A robot's white ABS roof is held at its corners by M4 screws that must lie below the surface, so that a cart can pass over. At each corner hole a small part is needed to take the screw's clamping force; 1,200 a year.

Heights are measured down from the roof's outer face.
- Roof: 3 mm thick, with a 12 mm hole.
- Metal plate below: a flat round seat, 25 mm across, 7 mm down, with an M4 thread in its centre.
- Screw: button head, 7.6 mm across and 2.2 mm high, on a rubber washer 9 mm across and 1 mm thick.
- The washer's seat is to be 5 mm down.
- The roof grows and shrinks with temperature against the plate.
- Spilled liquid must not pass between this part and the roof, and the part must come off with the roof.

The part fills the space between roof and plate and gives the screw a floor. I turn it from white ABS, the roof's own material, so that it can be cemented on and expands with it. At 1,200 small round pieces a year, a lathe needs no mould.

It is 24 mm across and 4 mm high, which spans from the roof's underside to the seat. Its upper ring, from 12 to 24 mm, gives 339 mm² of cemented area all round the hole, and this joint keeps liquid out.

A 12 mm well carries on the roof's hole and leaves a 2 mm floor, 5 mm below the surface. The screw head then ends 1.8 mm down. The clamping force passes straight through the floor into the plate, so it doesn't bend the roof. The 5 mm screw hole and the 25 mm seat each leave 0.5 mm all round for thermal growth.

The model, in OpenSCAD:

```openscad
// Cover boss. Cemented under a corner hole of the top cover, it is the floor of that hole, and stands in a seat of the deck plate.
// z = 0 is its underside, 7 mm below the roof's outer face, and z points up.

$fn = 96;

HEIGHT = 385;
SKIN = 3;  // wall of the ABS covers
WELL_D = 12;  // the corner screws lie sunk in the deck
WELL_DEEP = 5;
COVER_BOSS_D = 24;
COVER_BOSS_H = 4;

COVER_BOSS_Z = HEIGHT - SKIN - COVER_BOSS_H;
WELL_HOLE = 5;  // lets the plastic grow round an M4 screw

floor_z = HEIGHT - WELL_DEEP - COVER_BOSS_Z;

rotate_extrude()
    polygon([
        [WELL_HOLE / 2, 0],
        [COVER_BOSS_D / 2, 0],
        [COVER_BOSS_D / 2, COVER_BOSS_H],
        [WELL_D / 2, COVER_BOSS_H],
        [WELL_D / 2, floor_z],
        [WELL_HOLE / 2, floor_z]
    ]);
```
